- Side of a shallow, clear lid half that is lifted thousands of times and drops back on a wall's rim.
- Four per machine, 4,000 a year: left and right of two lid halves, preferably one shape.
- Datum: middle of the lower edge, on the rim; x toward the hinge end, z up.
- Top panel, underside at z 14, 3 thick: notches 10.4 wide at x ±10. An M2.5 x 10 screw comes down at x 0, and its nut (5 across flats, 2 high) is held here.
- End skirt, 3 thick, outer face at x 33.5: two tabs 2.8 high and 3 long, at z 0 to 2.8 and 11.2 to 14, lie across this part's end. An M2.5 screw passes through from outside at z 7, x 32.
- The lid half's free edge is at x -33.5.

With four in each machine, one flat shape that works on either side is worth having. A laser-cut strip of 3 mm acrylic, 67 x 14, has no front or back, so turning it over gives the other hand.

The top edge carries two 10 mm tabs with chamfered corners. The T-slot between them is 8.5 deep, which leaves 5.5 mm of strip below it.

At the hinge end, 14 mm is too low for two full tabs and a screw. The corners are cut back 3 x 3 to take the end skirt's short tabs, which leaves a tongue 8 high between them. The corner screw passes through an open 2.7 notch in the middle of that tongue. The lower edge is straight and rests on the rim as the lid's stop.

The model, in build123d:

```python
"""Side skirt, flat on z = 0. The origin is the middle of the 67 x 14 strip, 7 above the brief's datum, and y here is the brief's z."""

from build123d import *

T = 3  # acrylic sheet
LENGTH = 135
HEIGHT = 58
TUB = 41  # height of the seam between tub and lid halves
SPLIT = 1  # gap between the lid halves
HALF = (LENGTH - SPLIT) / 2  # length of a lid half
SKIRT = HEIGHT - TUB - T
NUT = {2.5: (5, 2)}  # across flats, height
SCREW = 2.5
SCREW_HOLE = 2.7
PLAY = 0.2  # on each side of a tab, and in all for a nut in its pocket
TAB, TAB_PITCH = 10, 20
LEAD_IN = 0.5  # chamfer on the corners of every tab
SLOT_L = TAB + 2 * PLAY
TONGUE = 8  # of a side skirt, between the two short tabs of the end skirt
SLOT_DEPTH, NUT_DEPTH = 8.5, 3.5  # from the mating edge to the slot's end, and to the nut


def edge(side, across, up):
    """The middle of one side of a rectangle that is centred on the origin."""
    x, y, turn = {"top": (0, up / 2, 0), "left": (-across / 2, 0, 90), "bottom": (0, -up / 2, 180), "right": (across / 2, 0, -90)}[side]
    return Location((x, y, 0), (0, 0, turn))


def tab(width=TAB):
    with BuildSketch() as feature:
        Rectangle(width, T, align=(Align.CENTER, Align.MIN))
        chamfer(feature.vertices().group_by(Axis.Y)[-1], LEAD_IN)
    return feature.sketch


def tabs(width=TAB, pitch=TAB_PITCH):
    with BuildSketch() as feature:
        with GridLocations(pitch, 0, 2, 1):
            add(tab(width))
    return feature.sketch


def t_slot():
    flats, height = NUT[SCREW]
    with BuildSketch() as feature:
        Rectangle(SCREW_HOLE, SLOT_DEPTH, align=(Align.CENTER, Align.MAX))
        with Locations((0, -NUT_DEPTH)):
            Rectangle(flats + PLAY, height + PLAY, align=(Align.CENTER, Align.MAX))
    return feature.sketch


def notches(width=SLOT_L, pitch=TAB_PITCH):
    """Room for two tabs, and between them an open notch for the screw."""
    with BuildSketch() as feature:
        with Locations((-pitch / 2, -T / 2), (pitch / 2, -T / 2)):
            Rectangle(width, T)
        SlotCenterToCenter(T, SCREW_HOLE, rotation=90)
    return feature.sketch


notch = (SKIRT - TONGUE) / 2
with BuildPart() as skirt:
    with BuildSketch():
        Rectangle(HALF, SKIRT)
        with Locations(edge("top", HALF, SKIRT)):
            add(tabs())
            add(t_slot(), mode=Mode.SUBTRACT)
        with Locations(edge("right", HALF, SKIRT)):
            add(notches(notch, SKIRT - notch), mode=Mode.SUBTRACT)
    extrude(amount=T)

result = skirt.part
```
